Design the moving half of a spray drone's arm fold. It holds a 30 mm carbon tube and hangs 90 degrees down when folded.

Origin: on the arm's axis, above the pivot; x runs outward. The pivot is an M5 bolt 24 mm below the axis, between lugs 23 mm apart, with a 10 x 1.5 mm friction washer at each side. Open, the part stops on a wall at x = 4, from 8 mm above the axis. Folded, it stops on the fixed half's underside, 20.5 mm below the axis.

It swings through a slit in a 40 mm barrel, bored 34.3 mm, that ends at x = 50. The slit is 31.8 mm wide at x = 7 and widens outward by 0.5 degrees on each side. It must fill that slit, so that a sleeve with a 43 x 6 thread (x = 14 to 32) and a cone of slope 0.1 (from x = 40) locks both halves.

Thrust: 102 N upward at x = 376.5. Wires pass through. 18,000 a year.

Thrust makes 102 × 0.3765 = 38 N m. The inner end butts on the wall above the axis while the pivot holds below, and over about 36.5 mm that is a couple of 1.05 kN. On the 5.1 mm pivot hole it presses with about 10 MPa, which glass-filled nylon bears. The hole is drilled after moulding, so that it is parallel.

Two flats, 31.5 mm apart at the narrow end, pass the slit. Below them the part carries the missing piece of the barrel, with its own share of thread and cone.

The tongue is 22.4 mm wide between the lugs, with recesses that squeeze each washer by 0.3 mm. A heel on it meets the underside at 90 degrees.

The tube sits 53 mm deep, centred by six straight ribs in a drafted bore, bonded, and riveted so that it cannot turn. The wires bend over a saddle of 11 mm radius.

The part in CadQuery (millimetres):

```python
"""Knuckle. The moving half of the fold, bonded and riveted over the outer arm."""

import math
import cadquery as cq

ARM_ANGLES = (0, 60, 120, 180, 240, 300)  # the six ribs in the tube's bore stand 30 degrees past these
PIVOT_DROP = 24
DRAFT = 0.6
BLOCK_HALF = 7
LUG_IN = 11.5
HINGE_UNDER = 20.5
BARREL_D = 40
BARREL_END = 50
SLIT_W, SLIT_DRAFT, SLIT_PLAY = 31.8, 0.5, 0.15
LOCK_THREAD, LOCK_PITCH, LOCK_FROM, LOCK_TURNS = 43, 6, 14, 3
KNUCKLE_D, KNUCKLE_END, KNUCKLE_WAIST = 34, 64, -5.8
TUBE_D, TUBE_FROM = 30, 11
BUTT_X, BUTT_Z = 4, 8  # the open knuckle butts on a wall above this height: thrust is a couple of 1.05 kN between wall and pivot
KNUCKLE_RIVET = 37
RIVET_D = 4
RIVET_SEAT = 17.4
BRAKE_D = 10
BRAKE_ROOM = 1.2
CONE_FROM, CONE_SLOPE = 40, 0.1  # a self-locking taper on barrel and knuckle
PIVOT_HOLE = 5.1


def outline(points, inset=0):
    """A wire through counterclockwise corners (x, y) or (x, y, radius), moved in by the inset."""
    corners, ends = [cq.Vector(p[0], p[1]) for p in points], []
    for k, (c, p) in enumerate(zip(corners, points)):
        a, b = (corners[k - 1] - c).normalized(), (corners[(k + 1) % len(corners)] - c).normalized()
        half, middle = a.getAngle(b) / 2, (a + b).normalized()
        turn = math.copysign(1, b.cross(a).z)
        c = c + middle * (turn * inset / math.sin(half))
        if len(p) > 2:
            r = p[2] - turn * inset
            ends.append((c + a * (r / math.tan(half)), c + middle * (r / math.sin(half) - r), c + b * (r / math.tan(half))))
        else:
            ends.append((c,))
    edges = []
    for last, this in zip(ends[-1:] + ends, ends):
        edges.append(cq.Edge.makeLine(last[-1], this[0]))
        if len(this) > 1:
            edges.append(cq.Edge.makeThreePointArc(*this))
    return cq.Wire.assembleEdges(edges)


def prism(y, points, depth, draft):
    """An extrusion from the plane at y toward -y, whose walls lean in by the draft."""
    foot = outline(points)
    head = outline(points, depth * math.tan(math.radians(draft))).moved(cq.Location((0, 0, depth)))
    solid = cq.Solid.makeLoft([foot, head], True)
    return cq.Workplane(obj=solid.moved(cq.Location(cq.Plane.named("XZ", (0, y, 0)))))


def rod(at, along, d, length, draft=0):
    at, along = cq.Vector(*at), cq.Vector(*along)
    if draft:
        end = d / 2 - length * math.tan(math.radians(draft))
        return cq.Workplane(obj=cq.Solid.makeCone(d / 2, end, length, at, along))
    return cq.Workplane(obj=cq.Solid.makeCylinder(d / 2, length, at, along))


def spun(points):
    """A body of revolution about the x axis through corners (x, radius)."""
    return cq.Workplane("XZ").polyline(points).close().revolve(360, (0, 0, 0), (1, 0, 0))


def thread_ridges(start, sweep):
    """The lock thread's ridges over a part of the round, from start degrees above +y."""
    root, crest = BARREL_D / 2 - 0.5, LOCK_THREAD / 2 - 0.1
    helix = cq.Wire.makeHelix(LOCK_PITCH, LOCK_PITCH * sweep / 360, root)
    ridge = (
        cq.Workplane("XZ")
        .polyline([(root, -1.9), (crest, -0.7), (crest, 0.7), (root, 1.9)])
        .close()
        .sweep(cq.Workplane(obj=helix), isFrenet=True)
        .val()
    )
    turned = cq.Location((0, 0, 0), (0, 0, 1), start)
    places = [LOCK_FROM + LOCK_PITCH * (k + (start - 90) / 360) for k in range(LOCK_TURNS)]
    return [cq.Workplane(obj=ridge.moved(cq.Location(cq.Plane.named("YZ", (x, 0, 0))) * turned)) for x in places]


def cone(x):
    return BARREL_D / 2 - (x - CONE_FROM) * CONE_SLOPE


def slit(x):
    """Half the width of the barrel's slit."""
    return SLIT_W / 2 + (x - BLOCK_HALF) * math.tan(math.radians(SLIT_DRAFT))


def knuckle_cores():
    """The wires pass between two gussets, and bend over a saddle when the arm hangs"""
    w, h, r, crest, saddle = LUG_IN - 4, 13.2, 7, 4.4, 11
    wires = (
        cq.Workplane("YZ", origin=(crest, 0, 0))
        .placeSketch(cq.Sketch().rect(2 * w, 2 * h).vertices().fillet(r))
        .extrude(TUBE_FROM + 1 - crest, taper=-DRAFT)
    )
    recess = rod((TUBE_FROM + 1, 0, 0), (-1, 0, 0), 27.4, 4.2, DRAFT).cut(
        cq.Workplane().box(20, 30, 20, centered=(False, True, False)).translate((0, 0, 3 - 20))
    )

    lower = cq.Sketch().polygon([(-w, -h), (w, -h), (w, 0), (-w, 0), (-w, -h)]).vertices("<Y").fillet(r)
    upper = cq.Sketch().polygon([(-w, r - h), (w, r - h), (w, h), (-w, h), (-w, r - h)]).vertices(">Y").fillet(r)
    bend = (
        cq.Workplane("YZ", origin=(crest, 0, 0))
        .placeSketch(lower)
        .revolve(90, (0, -h - saddle, 0), (-1, -h - saddle, 0))
    )
    mouth = bend.union(cq.Workplane("YZ", origin=(crest, 0, 0)).placeSketch(upper).extrude(-40))

    # straight ribs centre the tube in the drafted bore
    seat = rod((TUBE_FROM, 0, 0), (1, 0, 0), TUBE_D + 0.1, KNUCKLE_END, -0.5)
    guide = (
        cq.Workplane()
        .box(2 * KNUCKLE_END, 3, TUBE_D / 2 - 0.04, centered=(False, True, False))
        .translate((0, 0, TUBE_D / 2 + 0.04))
    )
    for a in ARM_ANGLES:
        seat = seat.cut(guide.rotate((0, 0, 0), (1, 0, 0), a + 30))

    rivet = (KNUCKLE_RIVET, 0, -RIVET_SEAT)
    rivet_hole = rod(rivet, (0, 0, -1), 2 * RIVET_D + 0.6, 50, -2).union(rod(rivet, (0, 0, 1), RIVET_D + 0.1, 3))
    return [seat.union(wires).union(recess), mouth, rivet_hole]


start, butt = BLOCK_HALF + 0.4, BUTT_X + 25 * math.tan(math.radians(DRAFT))
heel = HINGE_UNDER - PIVOT_DROP  # meets the housing when the arm hangs; good for a 70 N push on the motor
tongue = ((-6.2, -27.5, 3), (heel, -30), (heel, -36, 0.5), (4, -36, 2), (8, -26, 5), (8, -19.4), (11, -16.5), (10.5, 5), (6, 5), (-6.2, -18, 6))

knuckle = spun([(start, 0), (start, BARREL_D / 2), (CONE_FROM, BARREL_D / 2),
                (BARREL_END - 1, cone(BARREL_END - 1)), (BARREL_END, BARREL_D / 2 - 1.4), (BARREL_END, 0)])
for ridge in thread_ridges(205, 130):
    knuckle = knuckle.union(ridge)
knuckle = knuckle.cut(
    cq.Workplane().box(60, 60, 30, centered=(False, True, False)).translate((0, 0, KNUCKLE_WAIST))
)
knuckle = knuckle.union(
    spun([(1, 0), (1, KNUCKLE_D / 2), (KNUCKLE_END - 0.8, KNUCKLE_D / 2), (KNUCKLE_END, KNUCKLE_D / 2 - 0.8), (KNUCKLE_END, 0)])
)

front = prism(25, ((-1, -25), (start + 0.3, -25), (start + 0.3, KNUCKLE_WAIST), (butt, BUTT_Z - 1), (butt, 18), (-1, 18)), 25, DRAFT)
# flats, which pass the barrel's slit
flat = (
    cq.Workplane("XY", origin=(0, 0, -25))
    .polyline([(0, slit(0) - SLIT_PLAY), (70, slit(70) - SLIT_PLAY), (70, 25), (0, 25)])
    .close()
    .extrude(50)
)
for tool in (front, flat):
    knuckle = knuckle.cut(tool).cut(tool.mirror("XZ"))

half_tongue = prism(0, tongue, LUG_IN - 0.3, 1)
knuckle = knuckle.union(half_tongue.union(half_tongue.mirror("XZ")))

for core in knuckle_cores():
    knuckle = knuckle.cut(core)

low_pocket = (
    cq.Workplane("XZ", origin=(0, LUG_IN, 0))
    .placeSketch(
        cq.Sketch()
        .polygon([(-1.2, -33.6), (1, -33.6), (2.7, -30.3), (-1.2, -30.3), (-1.2, -33.6)])
        .vertices()
        .fillet(0.8)
    )
    .extrude(10, taper=1)
)
high_pocket = (
    cq.Workplane("XZ", origin=(0, LUG_IN, 0))
    .placeSketch(
        cq.Sketch()
        .polygon([(-2.6, -19.4), (3.4, -19.4), (9.6, -15.4), (1, -15.4), (-2.6, -19.4)])
        .vertices()
        .fillet(0.8)
    )
    .extrude(9.7, taper=1)
)
brake = rod((0, LUG_IN - BRAKE_ROOM, -PIVOT_DROP), (0, 1, 0), BRAKE_D + 0.6, BRAKE_ROOM, -3)
for tool in (low_pocket, high_pocket, brake):
    knuckle = knuckle.cut(tool).cut(tool.mirror("XZ"))

knuckle = knuckle.cut(rod((0, -LUG_IN, -PIVOT_DROP), (0, 1, 0), PIVOT_HOLE, 2 * LUG_IN))

result = knuckle
```
